- Holds a safety laser scanner head down at the corner of a driverless robot, and lets a fitter level its scan plane.
- Datum: the scanner's axis, and a height 6 mm above its base.
- Scanner: about 0.7 kg, 104 mm across, with three M5 threads on a 34 mm radius, one pointing away from the robot. Each is reached through a hollow M12 x 1 levelling screw with a lock nut.
- Chassis wall: vertical, its face 58.7 mm behind the axis, with two M6 threads 36 mm apart and 33 mm above the datum height.
- A cover closes the space 47 mm above the datum height.
- Levelling must be finer than 0.1° for a twelfth of a turn.
- Two per robot, 120 a year.

Levelling needs three points on a stiff shelf, and the wall offers one vertical face. One bend joins the two: an L of 5 mm S235, laser cut and bent.

The M12 x 1 threads are cut straight into the shelf. At 1 mm pitch, 5 mm of plate gives five turns, and the lock nuts take out the play. The front screw stands 51 mm ahead of the rear pair, so a twelfth of a turn, 0.083 mm, tilts the scanner by 0.09°.

The shelf follows the three screws with 12 mm of rim to their centres, and narrows toward the front one. The leg is 60 mm wide and rises 44 mm, which leaves 3 mm under the cover. Its two clearance holes sit above the bend, where a key reaches the M6 screws from the front.

The part in FreeCAD (millimetres):

```python
"""Scanner bracket."""

import math
import FreeCAD as App
import Part
from FreeCAD import Vector

core_x = 470
wall = 5
niche_y = 228
scanner_at = (485, 297)
scanner_screw_r = 34
mount_z, mount_top, mount_w, mount_screw = 256, 300, 60, (18, 289)  # the bracket
leveller_d = 12
clear = {4: 4.5, 5: 5.5, 6: 6.6, 8: 9, 10: 11, 12: 13.5}


def both(values):
    return [s * v for v in values for s in (-1, 1)]


def ring(r, count, start=0):
    return [(r * math.cos(a), r * math.sin(a)) for k in range(count) for a in [math.radians(start + 360 * k / count)]]


def outline(points):
    """A sketch through the corners (u, v) or (u, v, radius)."""
    corners = []
    for before, here, after in zip(points[-1:] + points[:-1], points, points[1:] + points[:1]):
        p, radius = Vector(here[0], here[1], 0), here[2] if len(here) > 2 else 0
        if not radius:
            corners.append((p, None, p))
            continue
        a = (Vector(before[0], before[1], 0) - p).normalize()
        b = (Vector(after[0], after[1], 0) - p).normalize()
        half = math.acos(max(-1, min(1, a.dot(b)))) / 2
        reach = radius / math.tan(half)
        middle = p + (a + b).normalize() * (radius / math.sin(half) - radius)
        corners.append((p + a * reach, middle, p + b * reach))
    edges = []
    for (start, middle, end), following in zip(corners, corners[1:] + corners[:1]):
        if middle is not None:
            edges.append(Part.Arc(start, middle, end).toShape())
        if (following[0] - end).Length > 1e-6:
            edges.append(Part.LineSegment(end, following[0]).toShape())
    return Part.Face(Part.Wire(edges))


niche = Vector(1, 1, 0) * ((core_x - wall / 2 + niche_y) / 2 + wall / 2 / math.sqrt(2))
scanner_back = (Vector(scanner_at[0], scanner_at[1], 0) - niche).dot(Vector(1, 1, 0).normalize())
leveller_spots = ring(scanner_screw_r, 3)

back, (front, _), (rear, side), rim = -scanner_back, *leveller_spots[:2], 12
half = [(front + rim, rim, 8), (rear + rim, side + rim, 8), (rear - rim, side + rim, 8), (rear - 2 * rim, mount_w / 2)]
plate = outline(half + [(p[0], -p[1], *p[2:]) for p in half[::-1]]).extrude(Vector(0, 0, wall))

# Section of the bent sheet, with inside radius wall
height = mount_top - mount_z
section = outline([
    (rear - 2 * rim, 0),
    (rear - 2 * rim, wall),
    (back + wall, wall, wall),
    (back + wall, height),
    (back, height),
    (back, 0, 2 * wall),
])
section.Placement = App.Placement(Vector(0, mount_w / 2, 0), App.Rotation(Vector(1, 0, 0), 90))
leg = section.extrude(Vector(0, -mount_w, 0))

holes = [Part.makeCylinder(leveller_d / 2, wall + 2, Vector(x, y, -1)) for x, y in leveller_spots]
holes += [
    Part.makeCylinder(clear[6] / 2, wall + 2, Vector(back - 1, y, mount_screw[1] - mount_z), Vector(1, 0, 0))
    for y in both([mount_screw[0]])
]

result = plate.fuse(leg).removeSplitter().cut(holes)
Part.show(result)
```
